- Drives one end of a gantry along a fixed rack; 1,000 a year.
- Rack: module 1, 20°, 8 mm wide, teeth down. The axis lies 9 mm under its pitch line.
- Datum: the rack's inboard face, counting outward along the axis.
- Two bearings, 10 mm bore, inner ring 12.9 mm across, at 13 to 18 and 31 to 36 mm. They are already in their housing when this part goes in from the rack's end.
- A 1 mm ring follows, then a pulley with bore 10 from 37 to 53 mm; its hub, with M3 set screws, ends at 44.
- Room: a rib 16 mm below the axis; a cover at 56 mm.
- Load: up to 70 N at the teeth, both ways, with lint about.

A 9 mm pitch radius at module 1 means 18 teeth, just enough to avoid undercut at 20°. The tip is 20 mm across and clears the rib by 6 mm.

The root is 15.5 mm and the journal 10 mm, so I cut the teeth on the shaft itself: no joint to slip, and the teeth run true to the bearings. It is turned from C45 in one chucking, hobbed and blackened. Tooth stress is 70 ÷ (8 × 1 × 0.31) = 28 N/mm², low for this steel unhardened.

The teeth are 8 mm wide, like the rack. Behind them a 12.5 mm shoulder runs to 13 mm and bears on the inner ring only. From there a 9.99 mm journal slides through both bearings and the pulley, and ends at 54 mm. A flat from 37 to 45 mm takes one of the pulley's set screws. The pulley is pushed against the ring and fixed there, which holds the shaft endways, so no circlip groove is needed.

CAD program (build123d, mm):

```python
"""Gantry pinion. Cut on its shaft"""

import math
from build123d import *

Z = Vector(0, 0, 1)
BACKLASH = 0.06
G6 = {8: 0.01, 10: 0.01, 15: 0.012, 50: 0.017}  # what a journal is smaller than the bearing that slides on to it
FLAT = 0.5  # depth of the flats that set screws bear on
RAIL_X = 342  # inner face; the rail's own sizes count outward from it and up from its underside
SHOULDER_X = 21
MODULE = 1
RACK_W = 8
HALF_SPAN = 377
SHAFT_D = 10
SHAFT_END = 40
PINION_TEETH, PINION_SHOULDER = 18, 12.5
PINION_X = RAIL_X + SHOULDER_X - HALF_SPAN
HOUSING_L = 23
HOUSING_X = -1
RING = 1  # distance ring between a bearing and what turns with it
SIDE_PULLEY_X = HOUSING_X + HOUSING_L + RING


def both(size):
    return (-size / 2, size / 2)


def middle(span):
    return (span[0] + span[1]) / 2


def extent(span):
    return span[1] - span[0]


def journal(bore):
    return bore - G6[bore]


def polar(r, degrees):
    return r * math.cos(math.radians(degrees)), r * math.sin(math.radians(degrees))


def slab(x, y, z, mode=Mode.ADD):
    """A box between three spans, in the open part."""
    with Locations((middle(x), middle(y), middle(z))):
        Box(abs(extent(x)), abs(extent(y)), abs(extent(z)), mode=mode)


def outline(corners, plane=Plane.XY):
    """A sketch through corners (u, v) or (u, v, radius)."""
    area = sum(a[0] * b[1] - b[0] * a[1] for a, b in zip(corners, [*corners[1:], corners[0]]))
    with BuildSketch(plane) as sketch:
        Polygon(*[c[:2] for c in (corners if area > 0 else corners[::-1])], align=None)
        for u, v, radius in (c for c in corners if len(c) > 2 and c[2]):
            fillet(sketch.vertices().sort_by_distance((u, v, 0))[0], radius)
    return sketch.sketch


def half_section(outside, inside=()):
    """Half the section of a turned piece: both contours as (radius, z), from its lower end up."""
    inside = inside or [(0, outside[0][1]), (0, outside[-1][1])]
    return outline([*outside, *inside[::-1]], Plane.XZ)


def gear_teeth(module, teeth, plane=Plane.XY):
    """Involute wheel of 20 degrees pressure angle; a tooth points along +x."""
    angle, pitch = math.radians(20), module * teeth / 2
    base, tip, root = pitch * math.cos(angle), pitch + module, pitch - 1.25 * module
    involute = lambda a: math.tan(a) - a
    half = lambda r: math.degrees((math.pi * module / 2 - BACKLASH) / (2 * pitch) + involute(angle) - involute(math.acos(min(base / r, 1))))
    flank = [max(base, root), (max(base, root) + tip) / 2, tip]
    edges = []
    for k in range(teeth):
        mid, step = 360 * k / teeth, 360 / teeth
        edges += [Edge.make_three_point_arc(*[polar(r, mid + way * half(r)) for r in flank]) for way in (-1, 1)]
        edges.append(Edge.make_line(polar(tip, mid - half(tip)), polar(tip, mid + half(tip))))
        edges.append(Edge.make_line(polar(root, mid + half(root)), polar(root, mid + step - half(root))))
        if root < base:
            edges += [Edge.make_line(polar(root, mid + way * half(root)), polar(base, mid + way * half(root))) for way in (-1, 1)]
    return plane * Face(Wire.combine(edges)[0])


PINION_TIP, PINION_JOURNAL = (PINION_TEETH + 2) * MODULE / 2, journal(SHAFT_D) / 2
PINION_SHAFT = [(PINION_TIP, 0), (PINION_TIP, RACK_W), (PINION_SHOULDER / 2, RACK_W), (PINION_SHOULDER / 2, HOUSING_X - PINION_X), (PINION_JOURNAL, HOUSING_X - PINION_X),
                (PINION_JOURNAL, SHAFT_END - PINION_X - 0.5), (PINION_JOURNAL - 0.5, SHAFT_END - PINION_X)]
PINION_FLAT = (SIDE_PULLEY_X - PINION_X, SIDE_PULLEY_X - PINION_X + 8)

with BuildPart() as pinion:
    revolve(half_section(PINION_SHAFT[2:]), Axis.Z)
    extrude(gear_teeth(MODULE, PINION_TEETH), RACK_W, dir=Z)
    slab((SHAFT_D / 2 - FLAT, SHAFT_D), both(SHAFT_D), PINION_FLAT, Mode.SUBTRACT)

result = pinion.part
```
